Design the beam under the inner long edge of a pallet robot's side deck. Quantity: 400 a year. Measure x from the chassis centre, y from its centre line and z from the hall floor, in mm.

It fits between two cross plates with faces at x = ±450, and may stand on a floor plate with its top at z = 45. The deck's underside is at z = 220. Beyond x = ±440 a 2 mm sheet lies under the deck.

Sideways there is little room: a rack's face is at y = 420, and the battery begins at y = 432. Through or over the beam, fitters must reach the rack's screws at x = 0 and ±310 and its pins at ±155, all at z = 209. The screw heads stand out 6. An 84 mm gear centred at z = 258 must also slide out over the beam at x = 335 or -335.

A pallet runner lays up to 4.9 kN along the whole length.

With 12 mm between rack and battery, the beam has to be one flat plate. I choose 8 mm S355, laser cut, 44 mm deep under the deck.

The access notches set its strength. They are 16 mm wide and 19 mm deep, and leave 25 mm of depth, or 8 × 25² / 6 = 833 mm³. If this beam takes the whole 4.9 kN, that is 5.44 N/mm. Over 900 mm in one span the stress would be 660 MPa. So two legs, 30 mm wide, go down to the floor plate at ±150 mm. The span of 300 mm then sees 5.44 × 300² / 8 / 833 = 73 MPa.

The gear's lowest point is at 216 mm. Shallow notches at ±335 mm, 50 mm wide and 6 mm deep, let it pass with 2 mm to spare. The top edge steps down 2 mm beyond ±438 mm, to make room for the sheet under the deck.

The part in CadQuery (millimetres):

```python
"""Inner deck beam. Its notches let a key and a punch reach the rack's screws and dowels, and a pinion slide off its shaft.

x and z are measured as in the brief. y = 0 is the face toward the rack, which stands 422 from the chassis' centre line.
"""

import cadquery as cq

SIDES = (-1, 1)  # toward -x, toward +x
GROUND, DECK, LID, PLATE, FLOOR_T = 30, 225, 5, 12, 15
FRAME_TOP = DECK - LID
FLOOR_TOP = GROUND + FLOOR_T
CH_H = 100
RAIL_Z = FRAME_TOP - CH_H / 2
BULKHEAD_X = 456
SKIN = 2
COVER_TOP = FRAME_TOP - SKIN
HATCH_X = BULKHEAD_X - 16
DECK_BEAM_T, DECK_BEAM_LEG = 8, (135, 165)  # a beam on two legs under each long edge of the deck
HOME = 595
REACH = 1300
REACH_OUT = 315
MAST_X = HOME - REACH_OUT
ROLLER_SET = 0.9  # a loaded roller stands this far off its track's middle, against the flange that carries it
REACH_ROLLER = (REACH / 2 - HOME, RAIL_Z - ROLLER_SET)
RACK_SCREWS = (-620, -310, 0, 310, 620)
RACK_SCREW_Z = 209
RACK_DOWELS = (-540, -155, 155, 540)
SHAFT_X = REACH_ROLLER[0]


def both_sides(*half):
    """The corners of an outline that is symmetric about x = 0, from those of one half."""
    return [*half, *[(-x, z) for x, z in reversed(half)]]


def deck_beam(depth, *top):
    """A beam on two legs, from bulkhead to bulkhead. top gives the corners of its upper edge from the right to the middle."""
    (a, b), end, low = DECK_BEAM_LEG, BULKHEAD_X - PLATE / 2, COVER_TOP - depth
    corners = both_sides((a, low), (a, FLOOR_TOP), (b, FLOOR_TOP), (b, low), (end, low), (end, COVER_TOP), *top)
    leg_roots = cq.selectors.BoxSelector((-b - 1, -1, low - 1), (b + 1, DECK_BEAM_T + 1, low + 1))
    return (
        cq.Workplane("XZ")
        .polyline(corners)
        .close()
        .extrude(-DECK_BEAM_T)
        .edges("|Y")
        .edges(leg_roots)
        .fillet(8)
    )


beam = deck_beam(42, (HATCH_X - 2, COVER_TOP), (HATCH_X - 2, FRAME_TOP))

key_notches = (
    cq.Workplane("XZ")
    .pushPoints([(x, FRAME_TOP) for x in RACK_SCREWS[1:-1] + RACK_DOWELS[1:-1]])
    .slot2D(2 * (FRAME_TOP - RACK_SCREW_Z) + 16, 16, 90)
    .extrude(DECK_BEAM_T, both=True)
)

pinion_notches = (
    cq.Workplane("XZ")
    .pushPoints([(s * (MAST_X + SHAFT_X), FRAME_TOP) for s in SIDES])
    .rect(50, 12)
    .extrude(DECK_BEAM_T, both=True)
    .edges("|Y")
    .fillet(3)
)

result = beam.cut(key_notches).cut(pinion_notches)
```
